Water reaches our nozzle swirling from several bends. This part, inside the barrel, should calm it and also hold the stem of the baffle that shapes the jet.

Measure upstream from a metal shoulder in the barrel. Behind the shoulder the bore is 66 mm for 30 mm, then slightly wider; ahead of it the bore is 62 mm. About 79 mm behind the shoulder comes a rubber sealing washer, which mustn't carry load. The stem arrives on the centre line from downstream with an M10 thread, 24 mm long with its undercut, and a 14.3 mm collar that stops level with the barrel's shoulder.

The flow is 2900 L/min, and the jet's opening further on is 1370 mm². The baffle pulls the stem downstream with 1.2 kN. The water may carry grit. We make 60 a year.

The pull acts downstream, so the barrel's shoulder can take it. With a 0.5 mm chamfer on the part's edge, they touch on a ring from 62 to 65.1 mm. That is 309 mm², and 1.2 kN press on it with 4 MPa. A 0.1 mm press fit, 66.1 mm in a 66 mm bore, stops the part from rattling or drifting back onto the washer.

I turn a disc 30 mm long from 6061-T6 and mill four windows through it, then anodise it. That leaves a 20 mm hub, four vanes 3 mm thick and a rim of 2.5 mm. The windows open about 2300 mm², 1.7 times the jet's opening.

Each vane carries 300 N over 20.5 mm. Being 30 mm deep it sees only 300 x 20.5 / (3 x 30² / 6) = 14 MPa. The windows' corners have a 4.2 mm radius, which an 8 mm cutter can follow. The hub is tapped M10 right through, so the stem's whole thread finds metal.

The part in build123d (millimetres):

```python
"""Straightener."""

import math
from functools import cache
from build123d import *

VANES_D, VANES_PRESS, VANES_REAR, VANES_FRONT, VANES_LAND = 66, 0.1, 150, 180, 62
TOP = Plane.XY
SIDE = Plane.XZ
CUT = Mode.SUBTRACT


def outline(points):
    """A face through (u, v) corners. A third number rounds the corner, or chamfers it if negative."""
    corners = []
    for before, corner, after in zip([points[-1], *points], points, [*points[1:], points[0]]):
        p, size = Vector(corner[:2]), corner[2] if len(corner) > 2 else 0
        a, b = (Vector(before[:2]) - p).normalized(), (Vector(after[:2]) - p).normalized()
        half = math.radians(a.get_angle(b)) / 2
        back = size / math.tan(half) if size > 0 else -size
        crown = p + (a + b).normalized() * size * (1 / math.sin(half) - 1) if size > 0 else None
        corners.append((p + a * back, crown, p + b * back))
    edges = []
    for (start, crown, end), following in zip(corners, corners[1:] + corners[:1]):
        if crown is not None:
            edges.append(Edge.make_three_point_arc(start, crown, end))
        elif (end - start).length > 1e-6:
            edges.append(Edge.make_line(start, end))
        if (following[0] - end).length > 1e-6:
            edges.append(Edge.make_line(end, following[0]))
    face = Face(Wire(edges))
    return face if face.normal_at().Z > 0 else -face


def turn(points, plane=TOP, mode=Mode.ADD):
    """Revolves a (radius, height) outline about the plane's normal."""
    revolve(plane * (SIDE * outline(points)), Axis(plane.origin, plane.z_dir), mode=mode)


@cache
def make_straightener():
    """Its four vanes carry the baffle's stem. z runs downstream, and the barrel's shoulder lies at z = 180."""
    rim = (VANES_D + VANES_PRESS) / 2
    with BuildPart() as vanes:
        turn([(5, VANES_REAR), (rim, VANES_REAR, -0.5), (rim, VANES_FRONT, -0.5), (5, VANES_FRONT)])
        with BuildSketch(TOP.offset(VANES_REAR)):
            Circle(VANES_LAND / 2 - 0.5)
            Circle(10, mode=CUT)
            Rectangle(70, 3, mode=CUT)
            Rectangle(3, 70, mode=CUT)
            fillet(vertices(), 4.2)
        extrude(amount=VANES_FRONT - VANES_REAR, mode=CUT)
    return vanes.part


result = make_straightener()
```
